- 2,400 a year, four in each tracked mower.
- Braces the corner between the body's upright side plate and the track beam's shelf, which juts out from it.
- Datum: that corner, on the plate's outer face and the shelf's top.
- The shelf has a wheel opening that starts 69 mm out. Its inner leg stands beneath it, 50 to 54 mm out.
- Inside the plate a doubler begins 84 to 118 mm up, depending on the station.
- The rubber track loops over the part. More than 15 mm out from the plate, stay below 170 mm.
- A fillet weld runs along the corner itself.
- Turning on the spot puts 336 N sideways at the ground, 158 mm below the shelf, and 336 N upward 90 mm out. At the datum that makes 83 N m.

The moment has to travel from the shelf into the doubler, since the side plate alone would bend. So the gusset must stay deep until it is level with the doubler's edge, at most 118 mm up.

I cut it from 8 mm S235 by laser; it is flat and needs no bend. The neck is 24 mm deep up to 125 mm. Its section modulus is 8 x 24² / 6 = 768 mm³. At 118 mm up, the sideways force has a lever of 276 mm, so the moment is 336 x (276 + 90) = 123 N m, or 160 MPa even without help from the plate. Above that it tapers to 10 mm at a height of 168 mm, so that the stiffness doesn't end abruptly.

The foot is 64 mm long. It passes over the inner leg, which takes the load straight down, and stops 5 mm short of the wheel opening. Radii of 20 mm ease the free edge. The inner corner is cut off by 8 mm to clear the weld there.

The part in FreeCAD (millimetres):

```python
"""Rear gusset."""

import math

import FreeCAD as App
import Part
from FreeCAD import Vector

GUSSET_T = 8
GUSSET_FOOT, GUSSET_H, GUSSET_SLIM, GUSSET_NECK = 64, 168, 10, 24


def rounded(corners, radius):
    """A polygon with rounded corners; a third number at a corner is its own radius."""
    points = [Vector(c[0], c[1], 0) for c in corners]
    bends = []  # a sharp corner's point, or the start, middle and end of its arc
    for i, c in enumerate(corners):
        p = points[i]
        r = c[2] if len(c) > 2 else radius
        if not r:
            bends.append((p,))
            continue
        to_last = (points[i - 1] - p).normalize()
        to_next = (points[(i + 1) % len(points)] - p).normalize()
        inward = (to_last + to_next).normalize()
        half = to_last.getAngle(to_next) / 2
        setback = r / math.tan(half)
        middle = p + inward * (r / math.sin(half) - r)
        bends.append((p + to_last * setback, middle, p + to_next * setback))
    edges = []
    for i, bend in enumerate(bends):
        edges.append(Part.LineSegment(bends[i - 1][-1], bend[0]).toShape())
        if len(bend) == 3:
            edges.append(Part.Arc(*bend).toShape())
    return Part.Face(Part.Wire(edges))


def gusset(*back):
    """Between side plate and shelf; back: the corners of its free edge, from the foot up."""
    profile = rounded([(8, 0), (GUSSET_FOOT, 0), (GUSSET_FOOT, 5), *back, (GUSSET_SLIM, GUSSET_H, 6), (0, GUSSET_H), (0, 8)], 0)
    return profile.translated(Vector(0, 0, -GUSSET_T / 2)).extrude(Vector(0, 0, GUSSET_T))


result = gusset((GUSSET_NECK, 50, 20), (GUSSET_NECK, 125, 20))
Part.show(result)
```
